- The cross pin of a prosthetic ankle. It carries the bearing, and with a screw in its far end it clamps the whole pivot together.
- Datum: the ankle's mid-plane; y along the pin.
- Two aluminium cheeks with 12 mm H7 bores, from y = 12.5 to 17.2 on each side. Head seats at y = ±17.2 are 15.7 mm across and 3.8 mm deep.
- Between the cheeks, spacers and a bearing ball 10 mm wide fill the space; the ball loads the pin with 3.5 kN.
- The end screw is M8 × 1.25, 12 mm long under its head, the first 2.5 mm plain. It must clamp the cheeks with 6 kN, not the pin's end.
- A small cap screw beside the head, 10 mm from the axis in a 5.8 mm seat, should stop the pin from turning.
- 5 mm hex key. Wet, millions of reversals, 600 a year.

To clamp the cheeks, the pin must be shorter than the distance over them. The seats are 34.4 mm apart, so it is 34.1 mm long under the head, and the end screw never bottoms on it.

The journal is 11.99 mm, a close sliding fit in the bores. It is stainless 420, turned, hardened and ground, with a neck 0.8 mm wide under the head for the wheel to run out.

The weakest section is where the M8 thread hollows it. Half of 3.5 kN bends it with 21.4 N m; over 136 mm³ that is 158 MPa, and the clamp adds 96 MPa. Hardened 420 has ample reserve.

A plain mouth 3.5 mm deep clears the screw's unthreaded part. The thread runs three pitches past the screw's tip.

The head is 15.5 mm across and 3 mm thick, so it lies sunk. A round notch in its rim takes the cap screw's head and locks it.

CAD program (OpenSCAD, mm):

```openscad
// Pivot pin. Here z runs along it and out through the head; z = 0 is the head's underside, at y = -17.2 from the ankle's mid-plane, and +z points to -y.

$fn = 96;
eps = 0.01;

LEAD_IN = 0.5;
TAP_LEAD = 3;  // pitches that a tap goes past its screw's tip
HALF_W = 21;
HEAD_D = 15.5;
HEAD_T = 3;
HEAD_SINK = 0.8;
HEAD_BEVEL = 0.5;
HEAD_Y = HALF_W - HEAD_SINK - HEAD_T;
KEY_AF = 5;
KEY_DEPTH = 3;
KEY_PILOT_D = 5.1;
KEY_PILOT_DEPTH = 3.6;
PIN_BORE = 12;  // H7 on g6
PIN_PLAY = 0.01;
PIN_SHORT = 0.3;  // it ends short of the end screw's head, which clamps cheeks, thrust washers and the bearing's ball into one with 6 kN
PIN_NECK_D = 11.5;  // run-out for the grinding wheel
PIN_NECK_W = 0.8;
PIN_D = PIN_BORE - PIN_PLAY;
PIN_L = 2 * HEAD_Y - PIN_SHORT;
END_D = 8;
END_PITCH = 1.25;
END_CORE_D = 6.8;
END_L = 12;
END_PLAIN = 2.5;
PIN_MOUTH_D = 8.2;  // clears the end screw's plain part
PIN_MOUTH_L = END_PLAIN + 1;
PIN_TAP_DEPTH = END_L + TAP_LEAD * END_PITCH;
PIN_DRILL_DEPTH = PIN_TAP_DEPTH + 2 * END_PITCH;
LOCK_Z = 10;
LOCK_SEAT_D = 5.8;

function drill_point(d) = d / 2 / tan(70);

// The sunk head of pivot pin and end screw, from the axis to its underside at z = 0.
function head_profile() =
    let (r = HEAD_D / 2, pilot = KEY_PILOT_D / 2, floor_z = HEAD_T - KEY_PILOT_DEPTH)
    [
        [0, floor_z - drill_point(KEY_PILOT_D)],
        [pilot, floor_z],
        [pilot, HEAD_T - LEAD_IN],
        [pilot + LEAD_IN, HEAD_T],
        [r - HEAD_BEVEL, HEAD_T],
        [r, HEAD_T - HEAD_BEVEL * tan(30)],
        [r, 0]
    ];

module hex_socket() {
    translate([0, 0, HEAD_T - KEY_DEPTH])
        cylinder(h = KEY_DEPTH + eps, r = KEY_AF / 2 / cos(30), $fn = 6);
}

module pivot_pin() {
    r = PIN_D / 2;
    core = END_CORE_D / 2;
    thread = END_D / 2;
    mouth = PIN_MOUTH_D / 2;

    difference() {
        rotate_extrude()
            polygon(concat(head_profile(), [
                [PIN_NECK_D / 2, 0],
                [PIN_NECK_D / 2, -PIN_NECK_W],
                [r, -PIN_NECK_W],
                [r, LEAD_IN - PIN_L],
                [r - LEAD_IN * tan(30), -PIN_L],
                [mouth + LEAD_IN, -PIN_L],
                [mouth, LEAD_IN - PIN_L],
                [mouth, PIN_MOUTH_L - PIN_L],
                [thread, PIN_MOUTH_L - PIN_L],
                [thread, PIN_TAP_DEPTH - PIN_L],
                [core, PIN_TAP_DEPTH - PIN_L],
                [core, PIN_DRILL_DEPTH - PIN_L],
                [0, PIN_DRILL_DEPTH - PIN_L + drill_point(2 * core)]
            ]));

        hex_socket();

        // Notch for the lock screw's head
        translate([0, LOCK_Z, -eps])
            cylinder(h = HEAD_T + 2 * eps, d = LOCK_SEAT_D);
    }
}

pivot_pin();
```
